- Front wall of a wall-climbing robot's hull; keeps splash out. 30 a year.
- Datum: the robot's centre plane, height above the tank wall, depth back from the front face.
- Side plates: 8 thick, 210 over their outer faces, ending 7 behind the front face, with M3 threads in their ends at ±101 and heights 42, 63 and 84.
- Floor: 1.5 sheet, underside at height 31. Its edge lies 7 behind the front face, but only 1.8 from ±24 outward. M3 screws come up through it at ±35 and ±93, 5 deep.
- Skid block under the floor: 34 wide, height 24 to 31; its front end, 7 behind the front face, must be covered.
- Lid: M3 threads, 7 long, enter the rim (height 108) at ±35, 5 deep, and at ±98.5, 4.6 deep. A foam gasket must seal inboard of them.
- Camera: M10 x 1 body, 82 to the left, height 93.
- Each lid screw pulls up with at most 100 N when a safety line catches the robot.

The wall has to join five neighbours squarely and stay light, so it is milled from 6061, 8 mm thick, and pocketed from inside to a 1.5 mm skin.

Metal stays only where screws need it. Ribs 7 wide at ±35 serve both a floor screw below and a lid screw above, and radii of 20 in the lower corners leave metal for the outer floor screws. A pad stays round the camera's thread.

A rebate 1 mm deep locates side plates, floor and skid block before any screw is tight, and holds the sealant. Below, the skin runs down over the sheet's edge, and a tab reaches height 24 to cover the block's end.

The lid screws stand close to the inner face, so a ledge 2.5 wide and 3 high widens the rim and gives the gasket its land inboard of them. Side screws sit in counterbores 3.2 deep, just below the front face. A shallow centre line is cut over the tab.

The model, in CadQuery:

```python
"""End plate. The front wall; its tab covers the end of the keel, the skid block under the floor."""

import math
import cadquery as cq

LEFT, RIGHT = 1, -1
SIDES = (LEFT, RIGHT)
PITCHES = {2: 0.4, 2.5: 0.45, 3: 0.5, 4: 0.7, 5: 0.8, 6: 1, 10: 1, 12: 1, 16: 1, 22: 1}  # from M10 up, fine threads
CLEARANCE = {2: 2.4, 2.5: 2.9, 3: 3.4, 4: 4.5, 5: 5.5, 6: 6.6}
HALF = 105
WALL = 8
REBATE = 1
SKIN = 1.5
FLOOR_Z, SHEET_T, RIM = 31, 1.5, 108
FLOOR_TOP = FLOOR_Z + SHEET_T
KEEL_W = 34
KEEL_Z = 24
MARK_ZS, MARK_W, MARK_DEPTH = (29, 49), 1, 0.3  # centre line over the keel
END_SCREW_Y, END_SCREW_ZS = HALF - WALL / 2, (42, 63, 84)
LEDGE = 2.5
LEDGE_H = 3
PORT_Y, PORT_Z = 82, 93  # camera
FLOOR_SCREW_YS = (35, 93)
FLOOR_SCREW_IN = 5
FLOOR_EAR_Y = 24  # from here outward the floor reaches under this wall
LID_SCREW_Y = 35
LID_SCREW_IN = 5
CORNER_IN = (4.6, 6.5)


def rounded_block(height, *corners):
    """A block on a polygon through (x, y, corner radius)."""
    block = cq.Workplane("XY").polyline([c[:2] for c in corners]).close().extrude(height)
    for x, y, r in corners:
        if r:
            block = block.edges(cq.selectors.NearestToPointSelector((x, y, height / 2))).fillet(r)
    return block


def panel(height, x0, x1, y0, y1, r=0):
    return rounded_block(height, (x0, y0, r), (x1, y0, r), (x1, y1, r), (x0, y1, r))


def drill_point(d):
    return d / 2 / math.tan(math.radians(59))


def tapped(d, depth):
    """A blind thread, running down y from the origin; the tap drill goes three pitches deeper."""
    core, deep = d - PITCHES[d], depth + 3 * PITCHES[d]
    return (
        cq.Workplane("XY")
        .polyline([(0, 0), (d / 2, 0), (d / 2, -depth), (core / 2, -depth), (core / 2, -deep), (0, -deep - drill_point(core))])
        .close()
        .revolve(360, (0, 0, 0), (0, 1, 0))
    )


# The wall, seen from outside: x runs to the robot's left, which is right in this view;
# y is the height above the tank wall; z runs outward from the inner face.
half, keel = HALF, KEEL_W / 2
plate = rounded_block(
    WALL,
    (-half, FLOOR_Z, 0),
    (-keel, FLOOR_Z, 1.5), (-keel, KEEL_Z, 1), (keel, KEEL_Z, 1), (keel, FLOOR_Z, 1.5),
    (half, FLOOR_Z, 0), (half, RIM, 0), (-half, RIM, 0),
)
plate = plate.union(panel(-LEDGE, WALL - half, half - WALL, RIM - LEDGE_H, RIM))

# rebate that locates side plates, floor and keel
rebate = panel(REBATE, -half, half, KEEL_Z, RIM).cut(panel(REBATE, WALL - half, half - WALL, FLOOR_TOP, RIM))
plate = plate.cut(rebate)

for s in SIDES:  # seats of the floor's ears
    x0, x1 = sorted((s * (FLOOR_EAR_Y - 4), s * (half + WALL)))
    plate = plate.cut(panel(WALL - SKIN, x0, x1, KEEL_Z, FLOOR_TOP, 3.5))

inner, rib, low, high = half - WALL - 3, LID_SCREW_Y + 3.5, FLOOR_TOP + 3, RIM - LEDGE_H - 0.5
for pocket in (
    ((7 - rib, low, 7), (rib - 7, low, 7), (rib - 7, high, 7), (7 - rib, high, 7)),
    ((-inner, low, 20), (-rib, low, 7), (-rib, high, 7), (-inner, high, 7)),
    ((rib, low, 7), (inner, low, 20), (inner, PORT_Z - 9, 7), (PORT_Y - 9, PORT_Z - 9, 7), (PORT_Y - 9, high, 7), (rib, high, 7)),
):
    plate = plate.cut(rounded_block(WALL - SKIN, *pocket))

plate = (
    plate.copyWorkplane(cq.Workplane("XY", origin=(0, 0, WALL)))
    .pushPoints([(s * END_SCREW_Y, z) for s in SIDES for z in END_SCREW_ZS])
    .cboreHole(CLEARANCE[3], 2 * 3, 3.2)
    .pushPoints([(PORT_Y, PORT_Z)])
    .hole(10)  # M10 x 1
)

lid_thread = tapped(3, 8)
floor_thread = tapped(3, 7.5).rotate((0, 0, 0), (1, 0, 0), 180)
for s in SIDES:
    for y, z in ((LID_SCREW_Y, WALL - LID_SCREW_IN), (HALF - CORNER_IN[1], WALL - CORNER_IN[0])):
        plate = plate.cut(lid_thread.translate((s * y, RIM, z)))
    for y in FLOOR_SCREW_YS:
        plate = plate.cut(floor_thread.translate((s * y, FLOOR_TOP, WALL - FLOOR_SCREW_IN)))

mark = (
    cq.Workplane("XY", origin=(0, sum(MARK_ZS) / 2, WALL))
    .slot2D(MARK_ZS[1] - MARK_ZS[0] + MARK_W, MARK_W, 90)
    .extrude(-MARK_DEPTH)
)
plate = plate.cut(mark)

result = plate
```
